In a robot's shoulder, two ball bearings (25 x 37 x 7) sit side by side in a housing bore of 37 mm. At the far end they rest against a lip with a 33 mm opening. At the near end the housing is screwed to the flat face of a servo.

Take that face as zero. The first bearing starts 4 mm from it. In between turns the servo's horn, 28 mm across and centred on the bore. Something has to fill the gap and keep the bearings from creeping back toward the servo, without touching anything that turns. The bearing's outer ring is 29.2 mm across on its inside.

The servo's case is only 32 mm wide, so it doesn't back the whole circle. Expect up to 65 N along the axis. It is greased, indoors, and never moves. 120 a year.

A plain ring does it: 36.8 mm outside, 33 inside and 4 long.

The length is the gap as drawn, and is turned to 4 mm +0/-0.05. Each bearing may be up to 0.12 mm narrower than its 7 mm. With the housing's seat 18 mm deep, the ring then doesn't hold the housing off the servo, and the bearings can creep back by 0.3 mm at most. The outside is 0.2 mm under the bore, and the ring drops in after the pressed bearings.

The 33 mm bore matches the lip at the other end, so the outer rings are held on the same circle from both sides. It stays at least 1.9 mm clear of the turning inner parts all round, and 2.5 mm clear of the horn.

The servo's narrow face backs the ring only in arcs, a little over half of the circle. At 65 N that is plenty for a metal ring 1.9 mm wide.

It is turned from 6061 tube: bore, outside and both faces in short cuts, then tumbled to take off the burrs.

CAD program (build123d, mm):

```python
"""Shoulder spacer."""

from collections import namedtuple
from build123d import *

CUT = Mode.SUBTRACT
Servo = namedtuple("Servo", "long wide high horn proud circle thread boss")  # flat case, on each side a horn with a centring boss; the axis is wide / 2 from one end
Round = namedtuple("Round", "d long horn proud circle thread front rear boss")  # front, rear: bolt circles of the case
Bearing = namedtuple("Bearing", "bore outside wide land")  # land: outside of the inner ring
SERVOS = {
    "Bend": Servo(88, 44, 60, 40, 5, 30, 4, 6),
    "Large": Servo(65, 32, 48, 28, 4, 18, 3, 5),
    "Medium": Servo(46, 28, 34, 22, 3, 14, 2.5, 4),
    "Small": Servo(34, 20, 24, 17, 3, 10, 2, 2.5),
}
BEARINGS = {"Shoulder": Bearing(25, 37, 7, 28.8), "Arm": Bearing(20, 32, 7, 23.8), "Forearm": Bearing(15, 24, 5, 17.9)}  # 6805, 6804, 6802
ROUND_SERVOS = {"Arm": Round(46, 36, 22, 3, 14, 2.5, 39, 20, 5), "Forearm": Round(36, 34, 17, 3, 10, 2, 30, 22, 4)}
TWIST_SERVOS = {"Shoulder": SERVOS["Large"], **ROUND_SERVOS}
CASE_BOSS = 2


def sleeve(outside, bore, length):
    with BuildPart() as ring:
        with BuildSketch():
            Circle(outside / 2)
            Circle(bore / 2, mode=CUT)
        extrude(amount=length)
    return ring.part


def case_boss(joint):
    return CASE_BOSS if joint in ROUND_SERVOS else 0


joint = "Shoulder"

outside = BEARINGS[joint].outside

result = sleeve(outside - 0.2, outside - 4, TWIST_SERVOS[joint].proud - case_boss(joint))
```
